This frame is a robot's forearm; 1,000 a year, indoors. Datum: elbow axis at the underside, x toward the tool shaft. Below hangs a 70 mm reducer (eight M3 on 64 mm). Its 40 mm square motor stands 10 mm up (two M4 on 46 mm) and lifts out with a 33.7 mm wave generator. At x = 125, a 48 mm nut with a 64 mm flange seats 10 mm up (six M4 on 56 mm); another nut's housing lies 52 mm up on three M4, and that nut's own 64 mm flange hangs 6 mm below it. Belt units centre on (59.5, 8), (57, −42.5) and (−51.5, −42.5), each on three M4 posts; a belt 32 to 42 mm up joins the last two. Two more posts carry a roof plate. A cover takes four M4 at the rim, a cable strip two M3 under the nose, an earth lead one M4. Two M8 stop screws below, at radius 60 mm and ±15.5°, take 2.3 kN. The shaft presses with 100 N.

Everything stands on one floor or hangs under it, so the frame is an open tub. In A356 it draws from a metal die rim up, with walls leaning almost 4°, and the mill then finishes rim, seats and holes. The walls tie the nose to the elbow, where a 100 N press at the shaft makes 12.5 N m.

The side walls are about 5 mm thick and the floor 7 mm. Pads rise to 11.5 mm only where screws go. Spot-faced to 10 mm, they give the M4 posts ten millimetres of thread and one common height, which keeps the belts level.

The plan is lopsided. The long belt must pass beside the elbow motor, so the right flank bulges 33 mm further out than the left.

The elbow bore is 34.5 mm, so the 33.7 mm wave generator comes up through it with its motor. The same bore centres the motor, through a ring that fits it with 0.01 mm of play, so it is the bore that must be held close. The ring's 38 mm rim lies loose in a shallow 38.5 mm seat at the top. The nose is left thick round the nut's bore and pocket.

CAD program (CadQuery, mm):

```python
"""Forearm frame."""

import math
import cadquery as cq

LINK = 125                                   # shoulder to elbow, and elbow to shaft
ELBOW_RANGE = 135
LEAD_IN = 0.5
PITCH = {3: 0.5, 4: 0.7, 5: 0.8, 6: 1.0, 8: 1.25}
UP = (0, 0, 1)
DOWN = (0, 0, -1)


class Holes:
    """A set of like holes: their mouths, the way out of the metal, and how they are finished."""

    def __init__(self, d, depth, at, out, kind):
        self.d = d
        self.depth = depth
        self.at = at
        self.out = out
        self.kind = kind         # tap (blind) or tap through


class Reducer:
    """Catalogue sizes of a hat-type strain wave unit with a crossed roller bearing."""

    def __init__(self, d, ring_circle, ring_screws):
        self.d = d
        self.ring_circle = ring_circle
        self.ring_screws = ring_screws


class Servo:
    """Catalogue sizes of an AC servo motor."""

    def __init__(self, circle, screws):
        self.circle = circle
        self.screws = screws


def polar(r, angle, z=None, about=(0, 0)):
    x, y = about[0] + r * math.cos(math.radians(angle)), about[1] + r * math.sin(math.radians(angle))
    return (x, y) if z is None else (x, y, z)


def circle_of(d, count, z, first=0, about=(0, 0)):
    return [polar(d / 2, first + 360 * k / count, z, about) for k in range(count)]


def at_height(points, z):
    return [(p[0], p[1], z) for p in points]


SIZE_14 = Reducer(d=70, ring_circle=64, ring_screws=8)
SERVO_100 = Servo(circle=46, screws=2)
ELBOW_STOP = ELBOW_RANGE + 2.5
BUFFER_SLEEVE_D = 28
ELBOW_STOP_R = 60
ELBOW_STOP_ANGLE = 180 - ELBOW_STOP - 2 * math.degrees(math.asin(BUFFER_SLEEVE_D / 2 / ELBOW_STOP_R))
RECESS = 2
EARTH_SPOT_D = 16                            # milled flat under an earth terminal
PLAN = [(LINK, 0, 44), (-50, 4, 40), (-50, -37, 40), (62, -37, 40)]       # the corners of the seam: x, y, radius
ROOM = [(93, 31, 8), (-50, 4, 35), (-50, -37, 35), (62, -37, 35), (100, -47.5, 8)]
NOSE_ROOM = [(LINK, 0, 30), (88, -10, 37)]
SEAM, FRAME_TAPER, FRAME_EDGE, FLOOR, PAD, SEAT = 52, 3.5, 3, 7, 11.5, 10
EARTH_SPOT = 6
CAM_WAY_D = 34.5
MOTOR_RING_SEAT = (38.5, 1.5)
PAD_D, SPOT_D, ELBOW_PAD_D, ELBOW_SEAT_D, NOSE_PAD_D = 14, 10, 72, 58, 78
LUGS = [(-45, 50), (98, 50), (-45, -83), (98, -70)]
LUG_R = 7
LUG_ROOTS = [(-45, 38.5), (98, 38.5), (-45, -71.5), (92.7, -59.8)]
NUT_D = 48
NUT_FLANGE_D = 64
NUT_CIRCLE = 56
NUT_POCKET_D = NUT_FLANGE_D + 0.05
HOUSING_SCREWS = [(LINK + 37, 0), (110, 35), (LINK, -40)]
LIFT_SPACERS, IDLER_SPACERS = [(35, -15.5), (87, 31), (29, 29)], [(88, -26), (22, -42.5), (86, -53)]      # each motor's weight falls between its three spacers
ROLL_SPACERS, LEG_SPACERS = [(-25, -64), (-58, -15), (-77, -30)], [(-49.5, 4), (-49.5, 24)]
SPACERS = LIFT_SPACERS + IDLER_SPACERS + ROLL_SPACERS + LEG_SPACERS
FRAME_SPACER_TAPS = Holes(4, SEAT, at_height(SPACERS, SEAT), UP, "tap through")
FRAME_MOTOR_TAPS = Holes(4, SEAT, circle_of(SERVO_100.circle, SERVO_100.screws, SEAT, 45), UP, "tap through")
FRAME_NUT_TAPS = Holes(4, SEAT, circle_of(NUT_CIRCLE, 6, SEAT, 30, (LINK, 0)), UP, "tap through")
FRAME_HOUSING_TAPS = Holes(4, 10, at_height(HOUSING_SCREWS, SEAM), UP, "tap")
FRAME_LUG_TAPS = Holes(4, 8, at_height(LUGS, SEAM), UP, "tap")
FRAME_RING_TAPS = Holes(3, PAD - RECESS, circle_of(SIZE_14.ring_circle, SIZE_14.ring_screws, RECESS), DOWN, "tap through")
FRAME_STOP_TAPS = Holes(8, PAD, [polar(ELBOW_STOP_R, s * ELBOW_STOP_ANGLE, 0) for s in (-1, 1)], DOWN, "tap through")
FRAME_STRIP_TAPS = Holes(3, 7, [(157.5, y, 0) for y in (-6, 6)], DOWN, "tap")
FRAME_EARTH_TAP = Holes(4, EARTH_SPOT, [(-69, 8, EARTH_SPOT)], UP, "tap through")


def turned(points, at=(0, 0)):
    """Revolves an outline of (radius, z) points about an upright axis."""
    return cq.Workplane("XZ", origin=(*at, 0)).polyline(points).close().revolve(360, (0, 0, 0), (0, 1, 0))


def discs(d, z0, z1, at=((0, 0),)):
    return cq.Workplane("XY", origin=(0, 0, z0)).pushPoints([p[:2] for p in at]).circle(d / 2).extrude(z1 - z0)


def seat(d, mouth, floor, at=(0, 0)):
    """A bore with a lead-in at its mouth."""
    inward = math.copysign(LEAD_IN, floor - mouth)
    return turned([(0, mouth), (d / 2 + LEAD_IN, mouth), (d / 2, mouth + inward), (d / 2, floor), (0, floor)], at)


def drill(body, *sets):
    """Cuts sets of holes; threads stand at their major diameter, with the core hole three pitches deeper."""
    for holes in sets:
        mouth, out = holes.at[0][2], holes.out[2]
        end = mouth - out * holes.depth
        body = body.cut(discs(holes.d, mouth, end, holes.at))
        if holes.kind == "tap":
            pitch = PITCH[holes.d]
            body = body.cut(discs(holes.d - pitch, end, end - out * 3 * pitch, holes.at))
    return body


def wrap(corners, inset=0, z=0):
    """The outline of a band round circles (x, y, radius), listed anticlockwise."""
    corners = [(x, y, r - inset) for x, y, r in corners]
    pairs = list(zip(corners, corners[1:] + corners[:1]))
    ways = [math.degrees(math.atan2(b[1] - a[1], b[0] - a[0]) - math.acos((a[2] - b[2]) / math.dist(a[:2], b[:2]))) for a, b in pairs]
    band = cq.Workplane("XY", origin=(0, 0, z)).moveTo(*polar(corners[0][2], ways[-1], about=corners[0]))
    for k, (a, b) in enumerate(pairs):
        middle = ways[k - 1] + (ways[k] - ways[k - 1]) % 360 / 2
        band = band.threePointArc(polar(a[2], middle, about=a), polar(a[2], ways[k], about=a))
        if k < len(pairs) - 1:
            band = band.lineTo(*polar(b[2], ways[k], about=b))
    return band.close()


def lug_section(lug, root, share, r, z):
    """A lug's round end, run into the wall; share moves it from the screw toward its root."""
    run = cq.Vector(*root) - cq.Vector(*lug)
    centre, way = cq.Vector(*lug) + run * share, run.normalized()
    return wrap([(centre.x, centre.y, r), (centre.x + 8 * way.x, centre.y + 8 * way.y, r)], z=z).val()


def frame_room():
    """The hollow of the forearm's casting, round the pads on its floor."""
    room = (
        wrap(ROOM, FRAME_TAPER * (1 - FLOOR / SEAM), FLOOR)
        .extrude(SEAM - FLOOR, taper=-math.degrees(math.atan(FRAME_TAPER / SEAM)))
        .faces("<Z").edges().fillet(3)
        .union(wrap(NOSE_ROOM, 1.5, PAD).extrude(SEAM - PAD, taper=-2))
    )
    for d, at in [(ELBOW_PAD_D, (0, 0)), (NOSE_PAD_D, (LINK, 0)), *[(PAD_D, p[:2]) for p in SPACERS + FRAME_STOP_TAPS.at]]:
        room = room.cut(turned([(0, FLOOR), (d / 2 + PAD - FLOOR, FLOOR), (d / 2, PAD), (0, PAD)], at))
    return room


def frame_body():
    """The forearm's casting: a tub with four lugs, a thick nose and pads on its floor. It parts at the rim."""
    body = (
        wrap(PLAN, FRAME_TAPER)
        .extrude(SEAM, taper=-math.degrees(math.atan(FRAME_TAPER / SEAM)))
        .faces("<Z").edges().fillet(FRAME_EDGE)
    )
    for lug, root in zip(LUGS, LUG_ROOTS):
        rings = [lug_section(lug, root, *ring) for ring in ((1, 3.5, 5), (0, LUG_R - 0.5, SEAM - 12), (0, LUG_R, SEAM))]
        body = body.union(cq.Workplane(obj=cq.Solid.makeLoft(rings, True)))
    return body.cut(frame_room())


frame = (
    frame_body()
    .cut(seat(NUT_POCKET_D, SEAM, SEAT, (LINK, 0)))
    .cut(seat(NUT_D, SEAT, 0, (LINK, 0)))
    .cut(discs(ELBOW_SEAT_D, SEAT, PAD))
    .cut(discs(SPOT_D, SEAT, SEAM, SPACERS))
    .cut(discs(EARTH_SPOT_D, EARTH_SPOT, SEAM, FRAME_EARTH_TAP.at))
    .cut(discs(MOTOR_RING_SEAT[0], SEAT - MOTOR_RING_SEAT[1], SEAT))
    .cut(seat(CAM_WAY_D, SEAT - MOTOR_RING_SEAT[1], 0))
    .cut(seat(SIZE_14.d, 0, RECESS))
)
frame = drill(frame, FRAME_SPACER_TAPS, FRAME_MOTOR_TAPS, FRAME_NUT_TAPS, FRAME_HOUSING_TAPS, FRAME_LUG_TAPS, FRAME_RING_TAPS, FRAME_STOP_TAPS, FRAME_STRIP_TAPS, FRAME_EARTH_TAP)

result = frame
```
